This frame is the tilting body of a rover's camera head, 20 a year. Take the tilt axis as x, y forward, z up, zero midway between two yoke arms 50 mm apart. A servo lies inside: output on the axis to the right, case 40.4 × 20 mm from y = −10.1 to 30.3, its ears resting at x = 7.4, holes 49.5 × 10 mm. Its lead, three 1.3 mm wires side by side, leaves the middle of the case's rear end at x = −15.3. On the left, an M3 screw clamps a bearing's inner ring at x = −23.8. In front goes a 32 mm square camera board, holes 28 mm square, with a USB socket behind it, 14 mm below the middle, whose 4.5 mm lead needs tying. A sensor board and a hood sit on top, on studs at (±15, −14). The head tilts 60° down and 45° up, over a bracket whose legs reach to z = −39.3 at x = ±23 to 25 and y = ±13.5. The camera may weigh up to 100 g; the servo stalls at 1.8 N m. Leaves drip.

Servo, camera, sensor and bearing meet here in three directions, in a space 50 mm wide. Printed from PA12 powder, it is one piece instead of several brackets.

A 2.5 mm shelf over the servo carries the sensor. At its front hangs a 2.5 mm plate with four bosses, 3 mm high, for the camera, and a window for the USB plug. A 5 mm peg behind the plate takes the lead's tie, so a tug doesn't reach the socket.

Two pillars, 10 mm deep, back the servo's ears. If the head is blocked at stall, their screws see 1.8 / 0.0495 = 36 N. The servo slides in from the right, lead first, as the peg bars the way from below. A plain rear pillar would leave 0.3 mm beside the case, 0.6 mm at most, where the lead needs 1.3 mm. So the rear pillar's inner face has a groove for the lead, 5 mm wide and 3 mm deep, centred on z = 0 and running the pillar's full 10 mm. It stays 1.6 mm clear of the screws' pilot holes.

The left wall is 3.7 mm thick and has a hole for a heat-set insert, because the idler screw must hold against the bearing's ring. A small boss stands 0.5 mm proud there, so nothing else rubs. The wall's lower front corner is cut off by 10 mm, which keeps it clear of the bracket's leg at full down-tilt.

The part in build123d (millimetres):

```python
"""Cradle. Holds servo, sensor and camera round the tilt axis, x."""

from build123d import *

SHEET = 1.9
M3_CLEAR = 3.4
PILOT_29, PILOT_22 = 2.3, 1.7  # for 2.9 and 2.2 tapping screws in nylon
SERVO_L, SERVO_W, SERVO_AX = 40.4, 20, 10.1
SERVO_DOWN = 26.7
SERVO_MID = SERVO_AX - SERVO_L / 2
SERVO_HOLES = [(SERVO_MID + x, y) for x in (-49.5 / 2, 49.5 / 2) for y in (-5, 5)]
HORN_TOP = 17.6
PCB = 1.6
USB_D = 4.5
YOKE_GAP = 50
TILT_BEARING, TILT_BEARING_FLANGE = (3, 8, 4), (9.5, 0.9)  # F693
IDLER_X = -YOKE_GAP / 2 - SHEET - TILT_BEARING_FLANGE[1]
EAR_X = YOKE_GAP / 2 - HORN_TOP
CRADLE_WALL, CRADLE_X, CRADLE_FRONT, CRADLE_REAR, SHELF_Z = 2.5, (-23.3, 19.3), 41, -18.5, 10.3
SHELF_TOP = SHELF_Z + CRADLE_WALL
CRADLE_RELIEF = 10  # the idler wall's corner passes the leg of the bracket below, even beyond the end of the tilt
LEAD_GROOVE_W, LEAD_GROOVE_DEEP = 5, 3  # the servo's lead, 3.9 x 1.3, passes the rear pillar here
CAMERA_BOARD = 32
CAMERA_HOLES = 28
CAMERA_LIFT = 3
CAMERA_LEAD_Z = -14
PEG_D = 5
PEG_END_Y = 25
PEG_Z = CAMERA_LEAD_Z - (USB_D + PEG_D) / 2
HOOD_STUDS = [(-15, -14), (15, -14)]
HOOD_SPACER = 5
HOOD_TOP = SHELF_TOP + PCB + HOOD_SPACER + SHEET
UP = (Align.CENTER, Align.CENTER, Align.MIN)
DOWN = (Align.CENTER, Align.CENTER, Align.MAX)
CUT = Mode.SUBTRACT


def frame(origin, z=(0, 0, 1), x=None):
    return Plane(origin, x_dir=x or ((1, 0, 0) if abs(z[0]) < 0.9 else (0, 1, 0)), z_dir=z).location


def block(x0, x1, y0, y1, z0, z1):
    return Solid.make_box(x1 - x0, y1 - y0, z1 - z0, Plane((x0, y0, z0)))


CAMERA_SCREWS = [(x, z) for x in (-CAMERA_HOLES / 2, CAMERA_HOLES / 2) for z in (-CAMERA_HOLES / 2, CAMERA_HOLES / 2)]

left, right = CRADLE_X
servo_bottom, servo_rear, servo_front = EAR_X - SERVO_DOWN - 0.3, -SERVO_AX - 0.3, SERVO_L - SERVO_AX + 0.3
plate, half = CRADLE_FRONT - CRADLE_WALL, CAMERA_BOARD / 2 + 1
with BuildPart() as cradle:
    add(block(-right, right, CRADLE_REAR, CRADLE_FRONT, SHELF_Z, SHELF_TOP))  # shelf
    add(block(left, servo_bottom, servo_rear, CRADLE_FRONT, -SERVO_W / 2, SHELF_TOP))  # idler wall
    add(block(left, -right, servo_rear, CRADLE_FRONT, SHELF_Z, SHELF_TOP))
    add(block(left, 0, plate, CRADLE_FRONT, -SERVO_W / 2, SHELF_TOP))
    with BuildSketch(Plane.YZ.offset(left)):
        Polygon((CRADLE_FRONT - CRADLE_RELIEF, -SERVO_W / 2), (CRADLE_FRONT, -SERVO_W / 2), (CRADLE_FRONT, CRADLE_RELIEF - SERVO_W / 2), align=None)
    extrude(amount=-half - left, mode=CUT)
    add(block(-half, half, plate, CRADLE_FRONT, -half, HOOD_TOP - SHEET))  # camera plate; the hood rests on it
    add(block(-8, 8, plate, CRADLE_FRONT, PEG_Z - PEG_D / 2 - 0.5, -half))
    with Locations(frame((0, plate, PEG_Z), (0, -1, 0))):
        Cylinder(PEG_D / 2, plate - PEG_END_Y, align=UP)
    add(block(-5.2, 5.2, plate, CRADLE_FRONT, CAMERA_LEAD_Z - 2.4, CAMERA_LEAD_Z + 3), mode=CUT)  # the camera's socket and plug
    add(block(right - 6.5, right, servo_front + 1, plate - 1, SHELF_Z, SHELF_TOP), mode=CUT)  # the sensor's lead is laid in here
    for y0, y1 in ((CRADLE_REAR, servo_rear), (servo_front, plate)):  # pillars under the servo's ears
        add(block(EAR_X - 10, EAR_X, y0, y1, -SERVO_W / 2, SHELF_Z))
    add(block(EAR_X - 10, EAR_X, servo_rear - LEAD_GROOVE_DEEP, servo_rear, -LEAD_GROOVE_W / 2, LEAD_GROOVE_W / 2), mode=CUT)  # the servo slides in with its lead in this groove
    with Locations(*[frame((EAR_X, -x, z), (1, 0, 0)) for x, z in SERVO_HOLES]):
        Cylinder(PILOT_29 / 2, 10, align=DOWN, mode=CUT)
    with Locations(*[frame((x, CRADLE_FRONT + CAMERA_LIFT, z), (0, 1, 0)) for x, z in CAMERA_SCREWS]):
        Cylinder(2.5, CAMERA_LIFT, align=DOWN)
        Cylinder(PILOT_22 / 2, CAMERA_LIFT + CRADLE_WALL, align=DOWN, mode=CUT)
    with Locations(frame((IDLER_X + TILT_BEARING[2], 0, 0), (1, 0, 0))):  # the bearing's inner ring is clamped to the face of a heat-set insert
        Cylinder(2.8, 1, align=UP)
        Cylinder(2, 5, align=UP, mode=CUT)
    with Locations(*HOOD_STUDS), Locations((0, 0, SHELF_Z)):
        Cylinder(M3_CLEAR / 2, CRADLE_WALL, align=UP, mode=CUT)

result = cradle.part
```
